- Main surface of a premium hall table, to be refinished by its owner; 24 a year. Our boards are at most 200 mm wide.
- Datum: centre of the underside.
- A cross-piece closes each end, its joint face at ±460 mm. It is 380 long and 24 thick there, and keeps its length while the panel's width moves about 4 mm a year.
- Each cross-piece has a groove 356 long, 10.2 high and 11 deep, and three round-ended mortises 80 long, 10.2 high and 37 deep, at 0 and ±115 mm. All are at mid-thickness. A 6 mm peg crosses each mortise 14 mm beyond the joint face.
- From below: two screws at ±342 mm on the centre line, entering 15 mm; eight clip screws at ±46 and ±314 mm, 78 mm either side of it, entering 18 mm.
- Load: 500 N, 65 mm beyond a joint face.

Solid walnut can be sanded again and again. The panel is 920 x 380 x 24 mm between shoulders, edge-glued from three boards and planed flat before its ends are routed as one.

Each end has a tongue 330 mm wide, 10 mm thick and 10 mm long, which keeps the panel flat. Three tenons 54 mm wide reach 36 mm and carry the bending. Only the middle one is glued. The outer two have room to slide in their mortises, and their peg holes are slots with 3 mm of travel each way, so the panel moves without splitting or coming loose.

The weakest line is through the peg holes, where 132 mm of tenon width is left. There, 500 N x 51 mm / (132 x 10² / 6) gives 12 MPa. With the load at a corner, one outer tenon may take it all, at 36 MPa; walnut breaks at about 100.

The deepest pilot holes go in 18.5 mm and leave 5.5 mm under the surface. The long edges are eased by 1 mm.

The model, in FreeCAD:

```python
"""Top panel. Three boards are edge-glued and planed flat, and only then tenoned as one. Its underside is on z = 0."""

import FreeCAD as App
import Part
from FreeCAD import Vector

TOP_L, TOP_W, TOP_T = 1100, 380, 24
END_W = 90
TONGUE_T, TONGUE_L, TONGUE_STOP = 10, 10, 25
TOP_TENON_W, TOP_TENON_L, TOP_TENON_PITCH, ROOT_R = 54, 36, 115, 5  # three tenons; only the middle one is glued
PEG_D = 6
PEG_IN = 14
SWELL = 3  # room each way for movement across the grain
SPAN_X = 780
LEG = 45
BOARD = 20  # thickness of aprons, rails, stretchers and drawer fronts
APRON_SET = 5
EASE = 1
FIT = 0.2
RUNNER_W = 60
KICKER_W = 80
TOP_SCREW_IN, CLIP_Y = 68, 78  # two screws centre the top, and eight clips let it move
CLIP_T = 2
CLIP_HOLE = 16
SHORT = 20
LONG = 35
PILOT_D = 2.5
TIP_ROOM = 0.5
PANEL_L, TONGUE_W = TOP_L - 2 * END_W, TOP_W - 2 * TONGUE_STOP
PEG_X = PANEL_L / 2 + PEG_IN
LEG_X = (SPAN_X + LEG) / 2
APRON_OFF = (LEG - BOARD) / 2 - APRON_SET
INNER_X = LEG_X + APRON_OFF - BOARD / 2
KICKER_X = INNER_X - (FIT + KICKER_W) / 2
TOP_SCREW_X = INNER_X - TOP_SCREW_IN
CLIP_X_SIDE, CLIP_X_CENTRE = KICKER_X - KICKER_W / 2 - CLIP_HOLE, RUNNER_W / 2 + CLIP_HOLE
CLIP_XS = (-CLIP_X_SIDE, -CLIP_X_CENTRE, CLIP_X_CENTRE, CLIP_X_SIDE)


def pilot(screw, through):
    """Depth of the pilot hole for a screw that first passes through so much."""
    return screw - through + TIP_ROOM


def is_root(edge):
    """Whether an upright edge is an inner corner of the tongue or of a tenon."""
    x, y = abs(edge.CenterOfMass.x), abs(edge.CenterOfMass.y)
    shoulder = abs(x - PANEL_L / 2) < 0.1 and y < TOP_W / 2 - 1
    tongue = abs(x - PANEL_L / 2 - TONGUE_L) < 0.1 and y < TONGUE_W / 2 - 1
    return shoulder or tongue


def middle_box(length, width, y=0):
    """Box of the tongue's thickness, halfway up the panel and centred on x = 0."""
    corner = Vector(-length / 2, y - width / 2, (TOP_T - TONGUE_T) / 2)
    return Part.makeBox(length, width, TONGUE_T, corner)


def slot(x, y):
    """Peg slot that runs along y."""
    r = PEG_D / 2
    a, b = Vector(x + r, y - SWELL, 0), Vector(x + r, y + SWELL, 0)
    c, d = Vector(x - r, y + SWELL, 0), Vector(x - r, y - SWELL, 0)
    outline = Part.Wire([
        Part.LineSegment(a, b).toShape(),
        Part.Arc(b, Vector(x, y + SWELL + r, 0), c).toShape(),
        Part.LineSegment(c, d).toShape(),
        Part.Arc(d, Vector(x, y - SWELL - r, 0), a).toShape(),
    ])
    return Part.Face(outline).extrude(Vector(0, 0, TOP_T))


panel = Part.makeBox(PANEL_L, TOP_W, TOP_T, Vector(-PANEL_L / 2, -TOP_W / 2, 0))
panel = panel.makeChamfer(EASE, [e for e in panel.Edges if e.BoundBox.XLength > PANEL_L / 2])

ends = middle_box(PANEL_L, TOP_W).multiFuse(
    [middle_box(PANEL_L + 2 * TONGUE_L, TONGUE_W)]
    + [
        middle_box(PANEL_L + 2 * TOP_TENON_L, TOP_TENON_W, y)
        for y in (-TOP_TENON_PITCH, 0, TOP_TENON_PITCH)
    ]
).removeSplitter()
upright = [e for e in ends.Edges if e.BoundBox.ZLength > TONGUE_T / 2]
ends = ends.makeFillet(ROOT_R, [e for e in upright if is_root(e)])
panel = panel.fuse(ends).removeSplitter()

# the outer pegs stand in slots, so that the panel can swell
pegs = [Part.makeCylinder(PEG_D / 2, TOP_T, Vector(x, 0, 0)) for x in (-PEG_X, PEG_X)]
slots = [slot(x, y) for x in (-PEG_X, PEG_X) for y in (-TOP_TENON_PITCH, TOP_TENON_PITCH)]

screw_pilots = [
    Part.makeCylinder(PILOT_D / 2, pilot(LONG, BOARD), Vector(x, 0, 0))
    for x in (-TOP_SCREW_X, TOP_SCREW_X)
]
clip_pilots = [
    Part.makeCylinder(PILOT_D / 2, pilot(SHORT, CLIP_T), Vector(x, y, 0))
    for x in CLIP_XS
    for y in (-CLIP_Y, CLIP_Y)
]
panel = panel.cut(pegs + slots + screw_pilots + clip_pilots)

result = panel.removeSplitter()
Part.show(result)
```
